- Centres the turning bell of a drone's outer-rotor motor and takes the propeller's lift; 3,000 a year.
- Datum: the shaft's lower end, z up.
- Two ball bearings, 15 mm bore, 7 mm wide, at z 0 to 7 and 28 to 35. The upper inner ring must be free to slide. A wave spring and a 2 mm spacer fill z 35 to 38, between this ring and the bell, and press them apart with 40 N.
- The bell's 15 mm bore spans z 38 to 53. Above it is a space 22 mm across and 19 mm high.
- An 18 mm washer under the lower end, held by an M5 screw, bears on the lower bearing's inner ring.
- The bell pulls upward with 210 N at up to 3,200 rpm. Drive torque goes from bell to propeller directly.
- Assembled from above. Damp air, crop chemicals.

Lift must not hang on a press fit alone. A 20 mm head, 2.5 mm thick, therefore sits on top of the bell. The bell pushes it up, and the screw and washer at the foot pass the pull into the lower bearing.

The journal is ground to 14.98 to 14.99 mm, and drawn midway. A 6902's bore may be up to 0.008 mm smaller than 15 mm, so a full 15 mm journal could jam in the upper ring; this one has 0.002 to 0.02 mm of play in the bearings. Only the length inside the bell is larger, at 15.04 mm, for the press fit. As that length lies at the top, the rest slides through bell and bearings without force, and leaves the upper ring free.

The foot ends level with the lower bearing, so the washer seats on the shaft's end as well as on the ring. Its M5 thread is 13 mm deep in a 17 mm hole.

Stainless 420 resists the damp and can be hardened, so the bearing seats don't wear. The shaft is turned with stock on the journal, hardened, then ground.

The part in OpenSCAD (millimetres):

```openscad
// Motor shaft. Its lower end, the brief's datum, lies at z = 26 here.

$fn = 96;
eps = 0.01;

BEARING = [15, 28, 7];  // 6902
BEARING_Z = [26, 54];
BELL_CEILING = 64;
BOSS_TOP = 79;
SHAFT_HEAD_R = 10;
SHAFT_HEAD_H = 2.5;
PITCH = 0.8;  // M5

// A blind tapped hole with its core hole and drill point.
module tapped(d, thread, drilled) {
    core = d - PITCH;
    rotate_extrude()
        polygon([
            [0, -eps],
            [d / 2, -eps],
            [d / 2, thread],
            [core / 2, thread],
            [core / 2, drilled],
            [0, drilled + core / 2 / tan(59)]
        ]);
}

SHAFT_R = BEARING[0] / 2;
SHAFT_PRESS = 0.02;  // on the radius, in the bell
JOURNAL_R = SHAFT_R - 0.0075;  // ground to 14.98 to 14.99 across, so that it slides in the smallest 6902 too
SHAFT_FOOT = BEARING_Z[0];  // the washer seats on the shaft's end and takes the lift into the lower bearing; the upper one floats under a wave spring
SHAFT_THREAD = 13;
SHAFT_DRILLED = 17;

top = BOSS_TOP + SHAFT_HEAD_H;

difference() {
    rotate_extrude()
        polygon([
            [0, SHAFT_FOOT],
            [JOURNAL_R - 0.5, SHAFT_FOOT],
            [JOURNAL_R, SHAFT_FOOT + 0.5],
            [JOURNAL_R, BELL_CEILING],
            [SHAFT_R + SHAFT_PRESS, BELL_CEILING],
            [SHAFT_R + SHAFT_PRESS, BOSS_TOP],
            [SHAFT_HEAD_R, BOSS_TOP],
            [SHAFT_HEAD_R, top - 0.5],
            [SHAFT_HEAD_R - 0.5, top],
            [0, top]
        ]);
    translate([0, 0, SHAFT_FOOT])
        tapped(5, SHAFT_THREAD, SHAFT_DRILLED);
}
```
